- Last piece of a robot arm: it turns with the sixth joint and offers a standard tool face, ISO 9409-1-50-4-M6 (four M6 on a 50 mm circle, 31.5 mm recess, 6 mm dowel).
- Datum: the joint's seam. The output spigot enters from there: 66.9 mm across, 8 mm long, six radial M3 threads 4.5 mm from the seam, and a 3 mm radial pin.
- The joint is 78 mm across. A rubber ring, 9 mm wide on a 75 mm seat, covers the screws.
- It also holds a tool socket and a push button on opposite sides. Each has an M8 x 1 thread 7 mm long. The socket has a hexagon 11 mm across flats, the button a round head of 12 mm; their wires join inside.
- Load: 4 kg centred 150 mm beyond the tool face; 40 N·m when a wrist brake holds.
- Spatter and dust. 150 a year.

A cup shape joins the two faces: open toward the joint, closed toward the tool, with a room between them for the wires. It is turned from 6061 bar, 78 mm across to run flush with the joint and 40 mm long.

The 67 mm bore takes the spigot and continues to a floor 14 mm thick. That thickness gives the tool's M6 screws full aluminium threads and still leaves 10 mm under the 4 mm deep recess.

A slot in the mouth fits the 3 mm pin with 0.02 mm of play, so the pin carries the 40 N·m and the six countersunk M3 screws only hold. The ring's seat is turned over them.

Socket and button sit 19 mm from the seam. There they clear the rubber ring outside and stay 3 mm above the floor inside. The wall is 5.5 mm thick for their threads. Hexagon and button head are flat underneath: on the bare round face they would touch along a line, gape by about 0.5 mm at their edges and let dust in to the wires. So each hole has a flat spot face 14 mm across and 0.7 mm deep, where they seat all round. It leaves 4.8 mm of thread. The outside is painted, with a 4 mm chamfer at the tool end.

The model, in FreeCAD:

```python
"""Tool flange."""

import math
import FreeCAD as App
import Part
from FreeCAD import Vector

LEAD_IN = 0.5
PIN_FREE = 0.02
CLEARANCE = {2.5: 2.9, 3: 3.4, 4: 4.5, 5: 5.5, 6: 6.6, 8: 9}
SUNK_HEAD, SUNK_BY = 2.24, 0.3  # ISO 10642: head over thread; how far it lies under a round face

R = 78 / 2
RING_W = 9
RING_SEAT = 75
MOUTH = 67
SCREW = 3
RADIAL = (6, 4.5)  # count, distance from the mouth's face

FLANGE_H, FLANGE_FLOOR = 40, 14
FLANGE_PCD, FLANGE_PILOT, FLANGE_RECESS, FLANGE_DOWEL = 50, 31.5, 4, 6  # ISO 9409-1-50-4-M6
FLANGE_EDGE = 4
SOCKET_TURN, SOCKET_Z, SOCKET_THREAD = 150, -19, 8  # M8 circular socket
SOCKET_SPOT, SOCKET_SINK = 14, 0.7  # flat seats for socket and button in the round face: diameter, depth
DOWEL_FREE = FLANGE_DOWEL + 0.01


def bore(place, d, depth):
    return Part.makeCylinder(d / 2, depth, Vector(0, 0, -depth)).transformed(place.toMatrix())


def radial(angle, r, z):
    """A place on a round face, its z pointing outward."""
    turn = App.Placement(Vector(0, 0, 0), App.Rotation(Vector(0, 0, 1), angle))
    return turn * App.Placement(Vector(r, 0, z), App.Rotation(Vector(0, 1, 0), 90))


def mouth_cuts():
    """The cuts in the mouth's wall: the pin's slot, countersunk radial holes."""
    count, z = RADIAL
    wall = (RING_SEAT - MOUTH) / 2

    # the slot for the radial pin that clocks a spigot in its mouth and takes the torque
    width, depth = SCREW + PIN_FREE, z + SCREW / 2 + 0.3
    slot = Part.makeBox(2 * depth, width, wall + 1.5, Vector(-depth, -width / 2, -wall - 1.5))
    cuts = [slot.transformed(radial(-15, (RING_SEAT + 1) / 2, 0).toMatrix())]

    sink = SUNK_HEAD * SCREW / 2 + 2 * SUNK_BY
    for k in range(count):
        place = radial(15 + 360 * k / count, RING_SEAT / 2, -z)
        cuts.append(bore(place, CLEARANCE[SCREW], wall + 1))
        head = Part.makeCone(1, sink, sink - 1, Vector(0, 0, SUNK_BY - (sink - 1)))
        cuts.append(head.transformed(place.toMatrix()))
    return cuts


def flange_outline():
    """The turned outline (r, z), with its chamfers drawn in."""
    return [
        (0, FLANGE_RECESS - FLANGE_H),
        (FLANGE_PILOT / 2, FLANGE_RECESS - FLANGE_H),
        (FLANGE_PILOT / 2, LEAD_IN - FLANGE_H),
        (FLANGE_PILOT / 2 + LEAD_IN, -FLANGE_H),
        (R - FLANGE_EDGE, -FLANGE_H),
        (R, FLANGE_EDGE - FLANGE_H),
        (R, -RING_W),
        (RING_SEAT / 2, -RING_W),
        (RING_SEAT / 2, 0),
        (MOUTH / 2 + LEAD_IN, 0),
        (MOUTH / 2, -LEAD_IN),
        (MOUTH / 2, FLANGE_FLOOR - FLANGE_H),
        (0, FLANGE_FLOOR - FLANGE_H),
    ]


points = [Vector(r, 0, z) for r, z in flange_outline()]
profile = Part.Face(Part.makePolygon(points + points[:1]))
flange = profile.revolve(Vector(0, 0, 0), Vector(0, 0, 1), 360)

cuts = mouth_cuts()
for k in range(4):
    a = math.radians(45 + 90 * k)
    at = Vector(FLANGE_PCD / 2 * math.cos(a), FLANGE_PCD / 2 * math.sin(a), -FLANGE_H)
    cuts.append(Part.makeCylinder(6 / 2, FLANGE_FLOOR, at))
cuts.append(Part.makeCylinder(DOWEL_FREE / 2, FLANGE_FLOOR, Vector(FLANGE_PCD / 2, 0, -FLANGE_H)))
for angle in (SOCKET_TURN, SOCKET_TURN - 180):
    place = radial(angle, R - SOCKET_SINK, SOCKET_Z)
    cuts.append(Part.makeCylinder(SOCKET_SPOT / 2, 2).transformed(place.toMatrix()))  # spot face
    cuts.append(bore(place, SOCKET_THREAD, 7))

result = flange.cut(cuts).removeSplitter()
Part.show(result)
```
